Between the two sources of a wall-mounted transfer switch lie 480 V conductors and a motor capacitor at up to 570 V. Please cover the left half of this area against touch from the front, and keep it visible.

The datum is the crossing of the motor's axis, which runs up the switch, with the switch's middle. The cover's underside lies on one plane, 31 mm behind the motor's axis, formed by:
- a steel rail from 272 to 226 mm left, with M5 threads at 234 left and 142 above and below the middle
- two pillars with M5 threads, 47 left and 99 above and below

The end covers start 173 mm above and below. The motor stands through the plane: 52 mm to the left at its widest, its end brackets 54, and these end 84.5 above and below. Beyond them are two handles, whose grips reach 33 left. Motor and handles are already fitted when the cover goes on. So are the motor's three sleeved leads: from its upper end they loop out to about 63 left in front of the plane, over the upper pillar, and pass down through the plane close beside the motor, about 51 left and 55 above. 600 a year.

The cover must go on from the front past a motor and two handle grips that are already in place. Its inner edge therefore follows their widest outlines in plan. Beside the motor it lies 57 mm from the axis, 5 mm clear of the housing and 3 mm of the brackets. From 90.5 mm above and below the middle it steps in to 34.5 mm, which passes the grips by 1.5 mm and closes more of the area. The motor's leads pass down through the gap beside the housing. The cover is therefore lowered some 30 mm too far left and slid home under their loop, and they are held aside while the upper pillar's screw is driven.

Everything it rests on is level, so a flat sheet is enough: 3 mm clear polycarbonate, V0 because electrical parts lie beneath. At 600 a year it is routed, which needs no mould.

The cover is 342 mm high and leaves a 2 mm seam to each end cover. Its outer edge, 242 mm left, lies on the rail. Two screws hold it there and two on the motor's pillars, so the stepped inner edge is held too. The holes are 6.5 mm for M5.

CAD program (FreeCAD, mm):

```python
"""Left cover. The origin lies on its underside, 31 mm behind the datum on the motor's axis; x runs right and y up."""

import FreeCAD as App
import Part
from FreeCAD import Vector

COVER_T = 3
COVER_LEFT = -242
COVER_SEAM = 172
COVER_BOLT_X = (-234, 247)
MID_COVER_BOLT_Y = 142
LEG_OUT = 31.5
MOTOR_R = 52
MOTOR_HALF = 81.5
MOTOR_FOOT = (47, 99)


def upright_edges(shape, xs):
    """The edges along z that stand at one of the given x."""
    return [e for e in shape.Edges
            if e.BoundBox.ZLength > COVER_T / 2 and any(abs(e.CenterOfMass.x - x) < 0.01 for x in xs)]


hand = -1
edge = COVER_LEFT
bolt_x = COVER_BOLT_X[0]

near, clear, end, motor = hand * (LEG_OUT + 3), hand * (MOTOR_R + 5), COVER_SEAM - 1, MOTOR_HALF + 9
cover = Part.makeBox(near - edge, 2 * end, COVER_T, Vector(edge, -end, 0))
cover = cover.cut(Part.makeBox(near - clear + 1, 2 * motor, COVER_T + 2, Vector(clear, -motor, -1)))
cover = cover.makeFillet(4, upright_edges(cover, [clear]))
cover = cover.makeFillet(2, upright_edges(cover, [edge, near]))

holes = [(x, s * y) for x, y in ((bolt_x, MID_COVER_BOLT_Y), (hand * MOTOR_FOOT[0], MOTOR_FOOT[1])) for s in (1, -1)]
cover = cover.cut([Part.makeCylinder(6.5 / 2, COVER_T + 2, Vector(x, y, -1)) for x, y in holes])

result = cover
Part.show(result)
```
